This part is cylinder and latch housing of a robot tool changer; we need 120 a year. Heights run from the coupling face, plus toward the tool.

It drops into a plate seat 228 mm wide and 22 deep, then a 138 bore with its floor at -36.5. Sixteen M16 screws with 24 mm heads, every 20 degrees from -30 to 270 on a 200 circle, clamp it; their heads stay below 0. Angles are seen from the tool, counter-clockwise, with 270 at the bottom. Six M6 screws, at 80, 100, 200, 220, 320 and 340 degrees, and two 6 mm dowels, at 0 and 180, join it to the plate on a 180 circle. A 124.6 piston on a 29.9 rod moves back 20 mm from -3, at 7 bar. Six 28 mm springs at radius 38 need 7 mm of depth. Air arrives from the plate at radius 78, at 283 degrees.

Six cams, 19.85 wide, swing on 12 mm pins, 50 long, at radius 62.5 and height 31, every 60 degrees from 30. Between them a 90 mm driver moves down to 6.5. The tool's bore is 150. The worst cam puts 36 kN on its pin, 24.5 of it toward the tool, repeatedly.

The pins' load decides the material: I turn the hub from pre-hardened 42CrMo4 bar, then slot and drill it, hone the bore and plate it with nickel.

The boss is 148 mm outside, 1 mm clear of the tool's bore all round above the blend at its root, and tapers to 144 to lead in. A 102 mm cavity clears the driver by 6 mm and leaves a 23 mm wall. Six 20 mm slots divide that wall into posts, and each pin bridges a slot between two of them. M4 set screws from the front hold the pins.

The posts bend at their root, so an R3 blend joins boss and flange there, shot-peened before plating. The blend widens to 154 mm at the coupling face, so a sharp-edged 150 bore would land on it and stop 0.8 mm short of the flange. A smaller blend would weaken the posts, and one sunk into the flange would thin the 3.45 mm of steel over the air drilling. So the hub keeps its R3, and I ask the tool's designer for a 3 mm by 45 degree chamfer at the bore's mouth, which clears the blend by 0.7 mm. No tool may go on the hub without it, so this must be settled before the hub is made. The cylinder bore's run-out behind the blend is kept to 126 mm.

The flange is 227 mm wide. The 25.5 mm counterbores leave only 0.75 mm outside them, so it cannot be much smaller. A 9 mm wall closes the 125 mm cylinder and carries the rod seal. Air rises through a 5 mm hole and enters by a plugged radial drilling.

CAD program (CadQuery, mm):

```python
"""Hub."""

import math
import cadquery as cq

PITCH = {3: 0.5, 4: 0.7, 5: 0.8, 6: 1, 8: 1.25, 12: 1.25, 16: 2}
CLEARANCE = {3: 3.4, 5: 5.5, 6: 6.6, 8: 9, 16: 17.5}
LEAD = 0.5  # lead-in chamfer of seats and spigots
SEAL_LEAD = 1.5  # length of the 30 degree lead-in that a seal passes
SEAL_RISE = SEAL_LEAD * math.tan(math.radians(30))
SIDE_1 = 270
INDEX_DEPTH = 0.4  # engraved vee that points to the plate's bottom side, at 270 degrees
HUB_INDEX = (80, 88)
BOLT_R = 100
BOLT_M = 16
BOLT_ANGLES = [-30 + 20 * k for k in range(16)]
BOLT_CBORE_D, BOLT_CBORE_DEPTH = 25.5, 16.5
WRIST_DOWEL_ANGLE = 300
KNOCK_OUT_D = 5
FLANGE_D = 227
FLANGE_T = 22
BOSS_D, BOSS_TIP_D, BOSS_H, BOSS_TAPER, BOSS_FILLET = 148, 144, 47, 10, 3  # the tool hangs on the blend at the boss's root, which is shot-peened before the nickel; a 3 mm by 45 degree chamfer in the tool's bore clears it
CAVITY_D, CAVITY_FLOOR, CAVITY_FILLET = 102, 6, 1.5
SLOT_W = 20
HUB_SCREW_R, HUB_SCREW_ANGLES = 90, (80, 100, 200, 220, 320, 340)
HUB_SCREW_M = 6
HUB_CBORE_D = 10.5
HUB_CBORE_DEPTH = 6.5
HUB_DOWEL_D = 6
HUB_DOWEL_ANGLES = (0, 180)
DOWEL_SLIP = 0.02
JACK_R, JACK_M, JACK_ANGLES = 105, 8, (80, 200, 320)
BLANKS = ((89, 138), (89, 142.5), (90, 160))  # radius and angle of the optional tool-present positions
BLANK_M = 4
BLANK_THREAD = 8
BORE_D, STROKE = 125, 20
CYLINDER_FRONT = -3
PISTON_T = 13
CYLINDER_FLOOR = CYLINDER_FRONT - PISTON_T - STROKE - 0.5
SPIGOT_D, SPIGOT_PLAY, SPIGOT_END = 138, 0.1, CYLINDER_FLOOR + 0.5
RELIEF_D, RELIEF_W = 126, 3  # run-out of the bore, where the couple air comes in; shallow, because the boss's root stands on the wall behind it
SPRING_R, SPRING_ANGLES = 38, [60 * k for k in range(6)]
SPRING_POCKET_D, SPRING_POCKET_ROOT = 29, 1
SPRING_IN_HUB = 7
SPIGOT_GROOVE = (133.3, 4, -29)
ROD_GROOVE = (34.3, 3.4, 1.5)
RISER_D, CROSSING_R, CROSSING_ANGLE, FEED_D, FEED_H = 5, 78, 283, 5.5, -6.2
PLUG_D = 8
PLUG_PITCH = 1
PLUG_THREAD = 12
ROD_D = 30
CAM_ANGLES = [30 + 60 * k for k in range(6)]
PIVOT_R = 62.5
PIVOT_H = 31
PIVOT_D = 12
SET_SCREW_M = 4
SET_SCREW_OFFSET = 19.5
PIVOT_MOUTH_D, PIVOT_MOUTH_AT, DRILL_POINT = 13, 28, 140  # lead-in on the side that the pin enters from


def polar(r, angle):
    return r * math.cos(math.radians(angle)), r * math.sin(math.radians(angle))


def circle_of(r, angles):
    return [polar(r, a) for a in angles]


def level(z):
    return cq.Workplane("XY", origin=(0, 0, z))


def side(angle, r, z=0):
    """A workplane square to the radius at this angle: x runs along it, y is the height, z points outward."""
    return cq.Workplane(cq.Plane((*polar(r, angle), z), (*polar(1, angle + 90), 0), (*polar(1, angle), 0)))


def pivot_place(angle):
    """The middle of this cam's pivot hole, with z toward the side that the pin comes from; opposite cams share that side."""
    pin_side = angle % 180 + 90
    return cq.Location(cq.Plane((*polar(PIVOT_R, angle), PIVOT_H), (*polar(1, pin_side + 90), 0), (*polar(1, pin_side), 0)))


def turned(*corners):
    """A turned piece, from the corners (diameter, z) or (diameter, z, radius) of its half section."""
    points = [(c[0] / 2, c[1]) for c in corners]
    section = cq.Sketch().polygon(points + points[:1])
    for d, z, radius in (c for c in corners if len(c) == 3):
        section = section.vertices(cq.selectors.NearestToPointSelector((d / 2, z, 0))).fillet(radius).reset()
    return cq.Workplane("XZ").placeSketch(section).revolve(360, (0, 0, 0), (0, 1, 0))


def groove(d, floor_d, width, middle):
    """The four corners of a groove in diameter d, toward -z."""
    return [(d, middle + width / 2), (floor_d, middle + width / 2), (floor_d, middle - width / 2), (d, middle - width / 2)]


def core(m):
    return round(m - PITCH[m] + 0.01, 1)


def set_screws():
    points = []
    for a in CAM_ANGLES:
        x, y = polar(PIVOT_R, a)
        for t in (-SET_SCREW_OFFSET, SET_SCREW_OFFSET):
            dx, dy = polar(t, a + 90)
            points.append((x + dx, y + dy))
    return points


def index_line(start, end):
    return side(SIDE_1, start).polyline([(-INDEX_DEPTH, 0), (0, -INDEX_DEPTH), (INDEX_DEPTH, 0)]).close().extrude(end - start)


def spring_pocket(depth):
    return turned((0, 0), (SPRING_POCKET_D + 2 * LEAD, 0), (SPRING_POCKET_D, LEAD), (SPRING_POCKET_D, depth, SPRING_POCKET_ROOT), (0, depth))


spigot_d = SPIGOT_D - SPIGOT_PLAY
hub = turned(
    (CAVITY_D, CAVITY_FLOOR, CAVITY_FILLET), (CAVITY_D, BOSS_H - LEAD), (CAVITY_D + 2 * LEAD, BOSS_H),
    (BOSS_TIP_D, BOSS_H), (BOSS_D, BOSS_H - BOSS_TAPER), (BOSS_D, 0, BOSS_FILLET),
    (FLANGE_D - 2 * LEAD, 0), (FLANGE_D, -LEAD), (FLANGE_D, -FLANGE_T + LEAD), (FLANGE_D - 2 * LEAD, -FLANGE_T),
    (spigot_d, -FLANGE_T), *groove(spigot_d, *SPIGOT_GROOVE), (spigot_d, SPIGOT_END + SEAL_LEAD), (spigot_d - 2 * SEAL_RISE, SPIGOT_END),
    (BORE_D + 2 * SEAL_RISE, SPIGOT_END), (BORE_D, SPIGOT_END + SEAL_LEAD), (BORE_D, CYLINDER_FRONT - RELIEF_W),
    (RELIEF_D, CYLINDER_FRONT - RELIEF_W), (RELIEF_D, CYLINDER_FRONT),
    (ROD_D + 2 * LEAD, CYLINDER_FRONT), (ROD_D, CYLINDER_FRONT + LEAD), *groove(ROD_D, *ROD_GROOVE)[::-1], (ROD_D, CAVITY_FLOOR))
pocket = spring_pocket(SPRING_IN_HUB)
for x, y in circle_of(SPRING_R, SPRING_ANGLES):
    hub = hub.cut(pocket.translate((x, y, CYLINDER_FRONT)))

# cam slots, pivot holes and set screws
hub = (
    hub.copyWorkplane(level(CAVITY_FLOOR))
    .polarArray(PIVOT_R, CAM_ANGLES[0], 360, len(CAM_ANGLES))
    .rect(BOSS_D - CAVITY_D, SLOT_W)
    .cutBlind(BOSS_H)
)
mouth_cone = (PIVOT_MOUTH_D - PIVOT_D) / 2 / math.tan(math.radians(DRILL_POINT / 2))
pivot_hole = turned(
    (0, -BOSS_D / 2), (PIVOT_D, -BOSS_D / 2), (PIVOT_D, PIVOT_MOUTH_AT - mouth_cone), (PIVOT_MOUTH_D, PIVOT_MOUTH_AT),
    (PIVOT_MOUTH_D, PIVOT_MOUTH_AT + BOSS_D / 2), (0, PIVOT_MOUTH_AT + BOSS_D / 2))
for a in CAM_ANGLES:
    hub = hub.cut(cq.Workplane(obj=pivot_hole.val().moved(pivot_place(a))))
hub = hub.copyWorkplane(level(BOSS_H)).pushPoints(set_screws()).circle(SET_SCREW_M / 2).cutBlind(PIVOT_H - BOSS_H)

# flange
top = level(0)
hub = (
    hub.copyWorkplane(top)
    .pushPoints(circle_of(BOLT_R, BOLT_ANGLES))
    .cboreHole(CLEARANCE[BOLT_M], BOLT_CBORE_D, BOLT_CBORE_DEPTH, FLANGE_T)
)
hub = (
    hub.copyWorkplane(top)
    .pushPoints(circle_of(HUB_SCREW_R, HUB_SCREW_ANGLES))
    .cboreHole(CLEARANCE[HUB_SCREW_M], HUB_CBORE_D, HUB_CBORE_DEPTH, FLANGE_T)
)
dowel_d = HUB_DOWEL_D + DOWEL_SLIP
underside = cq.Workplane(cq.Plane((0, 0, -FLANGE_T), (1, 0, 0), (0, 0, -1)))
hub = (
    hub.copyWorkplane(underside)
    .pushPoints(circle_of(HUB_SCREW_R, HUB_DOWEL_ANGLES))
    .cskHole(dowel_d, dowel_d + 2 * LEAD, 90, FLANGE_T)
)
hub = hub.copyWorkplane(top).pushPoints(circle_of(JACK_R, JACK_ANGLES)).circle(JACK_M / 2).cutBlind(-FLANGE_T)
hub = hub.copyWorkplane(top).pushPoints([polar(BOLT_R, WRIST_DOWEL_ANGLE)]).circle(KNOCK_OUT_D / 2).cutBlind(-FLANGE_T)
hub = (
    hub.copyWorkplane(top)
    .pushPoints([polar(*place) for place in BLANKS])
    .cboreHole(core(BLANK_M), BLANK_M, BLANK_THREAD, BLANK_THREAD + 3 * PITCH[BLANK_M])
)
hub = hub.cut(index_line(*HUB_INDEX))

# couple air: up from the plate, then inward to the run-out of the bore
hub = (
    hub.copyWorkplane(level(-FLANGE_T))
    .pushPoints([polar(CROSSING_R, CROSSING_ANGLE)])
    .circle(RISER_D / 2)
    .cutBlind(FLANGE_T + FEED_H)
)
for d, depth in (
    (PLUG_D, PLUG_THREAD),
    (PLUG_D - PLUG_PITCH, PLUG_THREAD + 2 * PLUG_PITCH),
    (FEED_D, (FLANGE_D - BORE_D) / 2 + 1),
):
    hub = hub.copyWorkplane(side(CROSSING_ANGLE, FLANGE_D / 2, FEED_H)).circle(d / 2).cutBlind(-depth)

result = hub
```
